- One of a pair of mounting rails on a rover's deck, for instruments of 500 N in all.
- Datum: the rail's rear end. The deck's flat top runs on 1,173 mm ahead of it, and a frame tube backs the first 1,155 mm.
- M6 threads in that tube lie on the rail's centre line at 90, 470, 820 and 1,000 mm.
- Instruments are held by M6 nuts for slot 8: 13.5 mm wide, 22 mm long, reaching 6.4 mm below the slot's lips. The foremost sits at 1,130 mm.
- Rain, sun and users' spanners.
- Yearly need: 120.

A constant slot over more than a metre is a job for extruded profile. I saw it from a 40 × 16 mm slot 8 section in 6063-T6. The frame tube supports it everywhere, so a flat profile is enough and the load stays low.

The length is 1,142 mm: the foremost nut ends at 1,141 mm and needs lips over its full length.

The slot is 8 mm wide at the top and 20 mm below, under lips 4.5 mm thick that take the nuts' pull. A floor of 3.8 mm remains. Two closed hollows of 5 × 10 mm beside the slot save metal.

At each fixing the lips are opened to 11 mm, so an M6 button head passes and bears on the floor through a 6.6 mm hole. Nothing then stands above the rail. The heads do block the slot, so nuts go in first.

CAD program (FreeCAD, mm):

```python
"""Rail."""

import FreeCAD as App
import Part
from FreeCAD import Vector

RAIL_X, RAIL_W, RAIL_H, RAIL_BOLT_X = (-570, 572), 40, 16, (-480, -100, 250, 430)  # slot 8 profile 40 x 16
SLOT, SLOT_LIP, SLOT_DEEP, SLOT_WIDE = 8, 4.5, 12.2, 20
SIDES = {1: "left", -1: "right"}
CLEAR = {3: 3.4, 4: 4.5, 5: 5.5, 6: 6.6, 8: 9, 10: 10.5}


def both_halves(points):
    """A half outline, from bottom to top on the plus side, with its mirror image."""
    return [*points, *[(-p[0], *p[1:]) for p in points[::-1]]]


def outline(*corners):
    """A polygon whose corners are (u, v), or (u, v, radius) where they are rounded."""
    points = [Vector(0, c[0], c[1]) for c in corners]
    ends, arcs = [], []
    for i, corner in enumerate(corners):
        p = points[i]
        if len(corner) > 2 and corner[2]:
            # rounded corners are all square, so the arc starts one radius from the corner
            radius = corner[2]
            start = p + (points[i - 1] - p).normalize() * radius
            end = p + (points[(i + 1) % len(points)] - p).normalize() * radius
            centre = start + end - p
            middle = centre + (p - centre).normalize() * radius
            ends.append((start, end))
            arcs.append(Part.Arc(start, middle, end).toShape())
        else:
            ends.append((p, p))
            arcs.append(None)
    edges = []
    for i, arc in enumerate(arcs):
        edges.append(Part.LineSegment(ends[i - 1][1], ends[i][0]).toShape())
        if arc:
            edges.append(arc)
    return Part.Face(Part.Wire(edges))


def drill(shape, diameter, depth, points):
    """Holes that go into the piece from points on a face."""
    return shape.cut([Part.makeCylinder(diameter / 2, depth, p - Vector(0, 0, depth)) for p in points])


RAIL_HALF = [(RAIL_W / 2, 0, 2), (RAIL_W / 2, RAIL_H, 2), (SLOT / 2, RAIL_H, 0.5), (SLOT / 2, RAIL_H - SLOT_LIP, 0.5), (SLOT_WIDE / 2, RAIL_H - SLOT_LIP, 0.5),
             (SLOT_WIDE / 2, RAIL_H - SLOT_DEEP + 3), (SLOT_WIDE / 2 - 3, RAIL_H - SLOT_DEEP)]
RAIL_VOID = (15, 5, 10)  # centre, width, height

length = Vector(RAIL_X[1] - RAIL_X[0], 0, 0)
rail = outline(*both_halves(RAIL_HALF)).extrude(length)
centre, width, height = RAIL_VOID
low, high = (RAIL_H - height) / 2, (RAIL_H + height) / 2
for s in SIDES:
    left, right = s * centre - width / 2, s * centre + width / 2
    void = outline((left, low, 1), (right, low, 1), (right, high, 1), (left, high, 1))
    rail = rail.cut(void.extrude(length))
bolts = [Vector(x - RAIL_X[0], 0, RAIL_H) for x in RAIL_BOLT_X]
rail = drill(rail, 11, SLOT_LIP + 1, bolts)
rail = drill(rail, CLEAR[6], RAIL_H, bolts)

result = rail
Part.show(result)
```
